- Carrying handle on top of a 12 kg bench machine; 400 a year.
- It stands on a flat steel top. Two M4 screws come up from below, 128 mm apart, and reach 7.5 mm above the surface.
- Under the grip, the head of an M3 cap screw stands 3 mm above the surface. It is 5.5 mm wide and lies on the line through the M4 screws, 8 mm left of the middle as seen from the front.
- Four fingers must pass under it.
- Lift: 140 N upward.
- When the machine runs, moving parts pass 44 mm in front of the line through the screws and 26 mm behind it.
- Touched daily and wiped with alcohol.

A bow bent from one rod needs no mould and no separate feet: its cut ends stand on the top and take the screws.

The rod is 7.94 mm aluminium 6063, bent while soft at a 15 mm radius, then aged to T6, tapped and anodised. Taking the full 140 N at mid-span, with the ends free to turn, the moment is 140 × 128 / 4 = 4,480 N mm. Over a section modulus of 49 mm³ that is 91 MPa, about half of what the aged alloy bears.

The centre line rises 31 mm, leaving 27 mm under the grip (24 mm over the cap screw's head) and 120 mm between the uprights, enough for four bare fingers. Each end is threaded M4 for 9 mm, so a 7.5 mm screw never bottoms. The slim rod keeps well clear of the parts that pass behind. It is thin for a long carry, which I accept for a machine that seldom moves.

The part in CadQuery (millimetres):

```python
"""Handle."""

import cadquery as cq

HANDLE_SPAN, HANDLE_H, HANDLE_D, HANDLE_R, HANDLE_THREAD = 128, 31, 7.938, 15, 9

half = HANDLE_SPAN / 2
ends = [(-half, 0), (half, 0)]

bow = (
    cq.Workplane("XZ")
    .moveTo(-half, 0)
    .lineTo(-half, HANDLE_H - HANDLE_R)
    .tangentArcPoint((HANDLE_R, HANDLE_R))
    .lineTo(half - HANDLE_R, HANDLE_H)
    .tangentArcPoint((HANDLE_R, -HANDLE_R))
    .lineTo(half, 0)
)

handle = cq.Workplane("XY").moveTo(-half, 0).circle(HANDLE_D / 2).sweep(bow)
handle = handle.cut(
    cq.Workplane("XY").pushPoints(ends).circle(4 / 2).extrude(HANDLE_THREAD)
)
handle = handle.cut(
    cq.Workplane("XY").pushPoints(ends).circle(3.3 / 2).extrude(HANDLE_THREAD + 1.5)
)

result = handle
```
